Under the outlet of a pool robot stands a motor, 68 across, that gives off about 20 W. It hangs from a plastic cap and needs a dry enclosure below that cap, in chlorinated water to 4 m depth. 3,000 a year.

Depths are from the cap's flat underside.
- The cap is 108 across. Four 3.9 screws go up into it on a 96 circle.
- The cap's spigot is 71 across. A rubber seal round it, with a wedge 8 long and a flat web, is made to close a 75 bore and the face at its mouth.
- The motor's closed end lies at 108. A thermal pad, 60 across and 4 thick, goes below it and should be squeezed by about a fifth.
- Two drive units stand 39 from the axis, one on each side, from a depth of 14 downward. A cage's floor lies at 119.

The motor's heat must go into the water.

Heat decides against plastic. Through the pad, 20 W over 28 cm² and 3.2 mm at 3 W/m K costs about 8 K, and 0.8 of steel adds under 1 K. I draw the can from 316 sheet in one piece, so there is no weld to leak or rust.

The bore is 75 to suit the seal, and the outside 76.6, which passes between the drives. The floor's inside lies at 111.2, which leaves 3.2 for the pad. At 0.4 bar the floor, taken as clamped at its edge, sees 0.75 × 0.04 × 37.5² / 0.8² = 66 MPa.

A flange, 108 across, covers the cap and has four 4.5 holes for the screws. It also gives the seal's web a flat face.

The blank is about 213 across, 2.8 times the can, too much for a single draw. Three draws with an anneal between them do it, then the flange is trimmed and pierced. Inside bends of 3.2 at the flange and 4 at the floor let the metal flow.

CAD program (OpenSCAD, mm):

```openscad
// Pump can. z points up along the motor's axis, and the cap's flat underside lies at z = 180, so a depth d is at z = 180 - d.

$fn = 192;

CLEAR = 4.5;
CAP_Z = 180;
CAP_R = 54;
CAP_SCREW_R = 48;
CAN_R = 37.5;
CAN_T = 0.8;
CAN_Z = 68;
CAN_BEND = 3.2;

function arc(centre, r, start, end, steps = 24) =
    [for (i = [0:steps])
        let (a = start + (end - start) * i / steps)
        centre + r * [cos(a), sin(a)]];

// The can's skin from the middle of its floor to the rim of its flange, moved out by out.
function can_skin(out) =
    let (floor_r = CAN_BEND + CAN_T + out, flange_r = CAN_BEND + CAN_T - out)
    concat(
        [[0, CAN_Z + CAN_T - out]],
        arc([CAN_R + out - floor_r, CAN_Z + CAN_T - out + floor_r], floor_r, -90, 0),
        arc([CAN_R + out + flange_r, CAP_Z - out - flange_r], flange_r, 180, 90),
        [[CAP_R, CAP_Z - out]]
    );

function reverse(points) = [for (i = [len(points) - 1:-1:0]) points[i]];

module can_screws() {
    for (k = [0:3])
        rotate([0, 0, 45 + 90 * k])
            translate([CAP_SCREW_R, 0, CAP_Z - 2])
                cylinder(d = CLEAR, h = 3);
}

module can() {
    difference() {
        rotate_extrude()
            polygon(concat(can_skin(CAN_T), reverse(can_skin(0))));
        can_screws();
    }
}

can();
```
